The dust bin of a robot vacuum cleaner has a pleated filter in front of its outlet. This part holds the filter, and the user lifts both out for cleaning.

- The filter pack measures 84.6 x 44.6 x 8 mm and is edged with card.
- The bin guides the part from above between two walls 88.4 mm apart. At the back these widen to grooves 92 mm apart, which reach 3 mm forward from the bin's rear wall. Lips on the walls stand 14 mm ahead of the rear wall.
- From the bin's floor to its cover there are 51 mm, but only 48.4 mm to a lip that hangs from the cover along the bin's walls. The guides end 24 mm above the floor, with their grooves and lips; higher up, two ribs under the cover press the part's top back.
- Behind it a 1.5 mm foam gasket is squeezed to 1 mm against the bin's rear wall.
- Air at up to 2,000 Pa pushes from front to back. Coarse dirt must not touch the pleats.
- It must not fit back to front.

We need 100,000 a year.

Full suction on a blocked filter is 2,000 Pa x 85 x 45 mm, or 7.6 N, and it presses the part on its gasket. Strength is no issue; sealing and handling are. A tray of 88 x 48 x 13 mm in ABS with 1.5 mm walls, moulded with a straight pull, does it, with a fine nylon mesh moulded into its screen.

The pack goes in from the back and rests against a screen in front. The air pushes it back out, so glue all round its card edge holds it in the tray and seals it. The screen has 32 windows of 8.9 x 9.2 mm between bars 1.4 mm wide and 1.2 mm thick. Alone, these would hold back only clumps of fluff and pieces wider than 9 mm, where 1 mm is wanted: smaller crumbs would pass, and fluff would bulge through the windows onto the pleats right behind them. So a nylon mesh with 1 mm openings covers the windows. It is woven from 0.25 mm thread, which makes it 0.5 mm thick, and measures 84 x 44 mm, so it reaches 1.5 mm past the windows all round.

The mesh is laid in the mould, and the ABS flows through its edge and along the bars. It is of PA66, which melts at 260 °C, while the ABS comes in at about 240 °C. It ends flush with the screen's front, where the air presses it on the bars, and 1.2 - 0.5 = 0.7 mm remain between mesh and pleats. A crumb of just over 1 mm that sticks in an opening reaches about 0.25 mm through. It would touch the pleats if the mesh lay between screen and pack; here it stays clear of them.

On each side a key stands out by 1.6 mm along the back edge, 36 mm high and 1.5 mm thick. It runs in the bin's rear grooves. Turned back to front, the keys would meet the narrow part of the guides, and the frame would not go in. Upside down it fits just as well.

The model, in CadQuery:

```python
"""Filter frame. A tray with a coarse screen in front, and a key on each side at the back.
Origin: the middle of its back; z points to the front, against the air, and y points up.
Not drawn: the nylon mesh moulded in flush with the screen's front, 84 x 44 x 0.5 with openings of 1."""

import cadquery as cq

THIN = 1.5
DRAFT = 0.6
FILTER = (88, 48, 13)
FILTER_KEY = (1.6, 36)


def pad(size, r, grow=0):
    """A rectangle with round corners, grown all round."""
    return cq.Sketch().rect(size[0] + 2 * grow, size[1] + 2 * grow).vertices().fillet(r + grow)


def tower(sketch, height, draft=DRAFT):
    """A drafted extrusion: the sketch lies at the back, and narrows toward the front."""
    return cq.Workplane("XY").placeSketch(sketch).extrude(height, taper=draft)


openings = (
    cq.Workplane("XY")
    .workplane(offset=FILTER[2] - 2)
    .rarray(10.3, 10.6, 8, 4)
    .rect(8.9, 9.2)
    .extrude(3)
)

frame = (
    tower(pad(FILTER, 3), FILTER[2])
    .union(tower(pad((FILTER[0] + 2 * FILTER_KEY[0], FILTER_KEY[1]), 1), THIN))
    .cut(tower(pad(FILTER, 3, grow=-THIN), FILTER[2] - 1.2))
    .cut(openings)
)

result = frame
```
